- Purpose: keeps a nut from turning or dropping while a model glider's owner fits the wing with a thumb screw.
- Datum: the screw's axis.
- Neighbour above: a 3 mm plywood bridge with a flat underside, reaching from 5 mm ahead of the axis to 9 mm behind it. The plate is fixed to this face.
- Nut: ISO 4032 M3, 5.5 mm across flats, 2.4 mm high. It bears directly on the bridge, so the screw's pull doesn't reach the plate.
- Room: 34 mm between the side frames, 3 mm below the bridge.
- Load: finger torque, about 0.1 N m.
- Inside the body, some damp.
- 10,000 a year.

Only torque reaches this plate, because the nut pulls straight on the bridge above. That makes 1.5 mm plywood enough. It is laser-cut, and wood glues well to the wooden bridge.

The hexagon is 5.7 mm across flats, 0.1 mm clear on each side of a 5.5 mm nut. The nut can turn about 4° before its corners bite. At 0.1 N m each of the six corners then pushes with about 12 N, for its lever is only 1.4 mm.

The outline is 14 × 24 mm. The 14 mm matches the bridge's length, so the edges line up by eye when the two are glued, with the hexagon 2 mm ahead of the middle. The 24 mm width gives a large glue area and leaves 5 mm to each side frame. The hexagon stops the nut from turning but not from dropping, for it is loose and open below. So the nut must be glued in, with epoxy round the 0.9 mm that stands out of the plate and none on the thread.

CAD program (build123d, mm):

```python
"""Nut plate."""

from build123d import *

PLY = 1.5
POST_X = 155
BRIDGE_X = 157
BRIDGE_LENGTH = 14
NUT_PLATE_WIDTH = 24


def nut_plate_outline():
    with BuildSketch() as plate:
        with Locations((BRIDGE_X - POST_X, 0)):
            RectangleRounded(BRIDGE_LENGTH, NUT_PLATE_WIDTH, 1.5)
        RegularPolygon(2.85, 6, major_radius=False, rotation=30, mode=Mode.SUBTRACT)  # takes an ISO 4032 M3 nut
    return plate.sketch


outline = nut_plate_outline()
thickness = PLY

with BuildPart() as plate:
    extrude(outline, amount=thickness)

result = plate.part
```
